A wheeled glass table has a carriage that rolls out at its front. This beam, one on each side of the chassis, carries the carriage's guide.

Datum: x forward from the table's middle, y outward from its centre line, z from the floor.
- Rear cross member: front face at x -825, z 90 to 190.
- Guide profile, 103 high: on the plane y 850, from x -610 to 820, centred at z 140.
- Two outriggers, 50 wide and 100 high, meet the plane y 950 at x -500 and 500.
- Posts, 50 square, stand at z 190 on x -500 and 500, y 880.
- A chain guard's foot rests at z 190; its two M4 screws are at x 172.5 and 332.5, y 931.
- Also standing at z 190: a shaft bearing's support on x -700, y 900; a chain idler's bracket on x 252.5, y 864; the edge of a machine tray, from y 932 outward and back from x -575; and, on one side only, switch brackets on x -455 and 135, y 880.
- Guide rollers press up or down with up to 5 kN, anywhere from x -520 to 730. Each guide has two, 650 apart; the front one can press up while the rear one presses down.
- The carriage's cross tube comes back to x 890.
- 120 a year; one part should serve both sides. Indoor workshop.

The planes at y 850 and 950 and the levels at z 90 and 190 call for a 100 mm square section. I take S235 hollow section, 100 x 100 x 4, sawn square to 1,645 mm. It butts on the rear member and ends with the guide at x 820, 70 mm short of the carriage's tube.

Its flat side backs nearly the full height of the guide, so the guide can be welded along its length. The outriggers, posts, tray and brackets are welded on too.

The worst roller load comes with the carriage right out, when the front roller presses up at x 730 and the rear one down at x 80. The rear outrigger then takes 5 kN x 650 / 1,000 = 3.25 kN, and the stress at x 80 is 3.25 kN x 580 mm / 46 cm³ = 41 MPa, far below the 235 MPa yield. The section is set by its neighbours, not by strength.

The only holes are two for M4, for the chain guard. They go through both walls, so the same beam, turned over, fits the other side with a thread on top.

The model, in build123d:

```python
"""Side beam, drawn about its own middle, which lies at x -2.5, y 900, z 140 in the table."""

from build123d import *

UP, DOWN, FRONT, BACK, FAR, NEAR = (Vector(v) for v in ((0, 0, 1), (0, 0, -1), (1, 0, 0), (-1, 0, 0), (0, 1, 0), (0, -1, 0)))
SIDES = (-1, 1)
BIG = (100, 100, 4)
FLAT = (50, 100, 4)
REAR_X = -850
SIDE_Y = 900
SIDE_END = 820
REAR_FACE = REAR_X + FLAT[0] / 2
PITCH = 15.875
CHAIN_SPAN = 60
CROSS_X = -700
IDLER_X = CROSS_X + CHAIN_SPAN * PITCH
GUARD_SCREWS = (80, 16)
IDLER_GUARD_Y = 915


def section(w, h, wall, x=0):
    """Cold-formed hollow section across x."""
    with BuildSketch(Plane.YZ.offset(x)) as s:
        RectangleRounded(w, h, 1.5 * wall)
        RectangleRounded(w - 2 * wall, h - 2 * wall, 0.5 * wall, mode=Mode.SUBTRACT)
    return s.sketch


def holes(d, depth, way, points):
    with Locations(*[Plane(p, z_dir=way) for p in points]):
        Cylinder(d / 2, depth, align=(Align.CENTER, Align.CENTER, Align.MIN), mode=Mode.SUBTRACT)


middle = (SIDE_END + REAR_FACE) / 2
with BuildPart() as p:
    extrude(section(*BIG), amount=SIDE_END - middle, both=True)
    holes(4, BIG[1], DOWN, [(IDLER_X + s * GUARD_SCREWS[0] - middle, IDLER_GUARD_Y + GUARD_SCREWS[1] - SIDE_Y, BIG[1] / 2) for s in SIDES])

result = p.part
```
